- This tab closes a soft wrist wrap with an outer radius of 28 mm and a 1 mm lengthways opening.
- Datum: the tab's root line, sewn to the wrap 20 mm before the opening, measured round the tab's mid-thickness.
- A piece of hook tape, 42 mm along the arm by 15 mm round it, is sewn underneath. On the tab it runs from 21.6 to 37.4 mm from the root.
- A separate band, 8.5 mm wide, is sewn edge to edge round the tab's free outline and may carry the tape's outer corners.
- Closing pull: 8 N. The wearer opens it with one hand.
- The wrap is 88 mm wide.
- Sweat and hand rinsing; 20 needed each year.

Eight newtons is a small load: over a 47 × 3 mm section it is under 0.1 MPa. The hook tape and the hand decide the shape instead.

The tab is a tongue of 3 mm nylon-faced neoprene, cut flat and laid round the wrap. It is 47 mm wide. Where the tape begins, the tongue is still about 44 mm across, so it carries the tape's 42 mm inner edge. It is 37.5 mm long and ends where the tape ends.

The sides run straight for 14 mm, then close in a half circle of 23.5 mm radius. A round end has no corner to lift, and the edging band can follow it in one sweep. The tape's two outer corners stand beyond the curve and rest on that band.

The root is a straight edge, so one plain seam joins it to the wrap.

The part in CadQuery (millimetres):

```python
"""Tab. The x axis is the wrap's axis; the root line lies above it at y = 0, and the tab runs round toward +y."""

import math
import cadquery as cq

LAMINATE = 3  # nylon-faced neoprene
CUFF_R = 28
TAB_FROM = 238
TAB_TO = 302
TAB_STRAIGHT = 14
TAB_EDGE = 8.5


def spaced(start, end, steps):
    return [start + (end - start) * k / steps for k in range(steps + 1)]


def wrap(flat, radius, thickness):
    """A flat outline laid round the x axis from the top toward +y."""
    middle = radius + thickness / 2

    def laid(p, lift):
        turn = p.y / middle
        return cq.Vector(p.x, (middle + lift) * math.sin(turn), (middle + lift) * math.cos(turn))

    def laid_edge(edge, lift):
        points = [laid(edge.positionAt(t), lift) for t in spaced(0, 1, 10)]
        return cq.Edge.makeSpline(points, parameters=list(range(11)))

    box = flat.BoundingBox()
    sheet = (
        cq.Workplane("YZ", origin=(box.xmin - 1, 0, 0))
        .circle(radius + thickness)
        .circle(radius)
        .extrude(box.xlen + 2)
    )
    knife = [
        cq.Face.makeRuledSurface(laid_edge(edge, -thickness), laid_edge(edge, thickness))
        for edge in flat.Edges()
    ]
    return min(sheet.val().split(*knife).Solids(), key=lambda s: s.Volume())


def tongue(radius):
    return (
        cq.Workplane("XY")
        .moveTo(-radius, TAB_STRAIGHT)
        .lineTo(-radius, 0)
        .lineTo(radius, 0)
        .lineTo(radius, TAB_STRAIGHT)
        .threePointArc((0, TAB_STRAIGHT + radius), (-radius, TAB_STRAIGHT))
        .wire()
        .val()
    )


def tab_flat():
    return tongue((TAB_TO - TAB_FROM) / 2 - TAB_EDGE)


result = cq.Workplane(obj=wrap(tab_flat(), CUFF_R, LAMINATE))
```
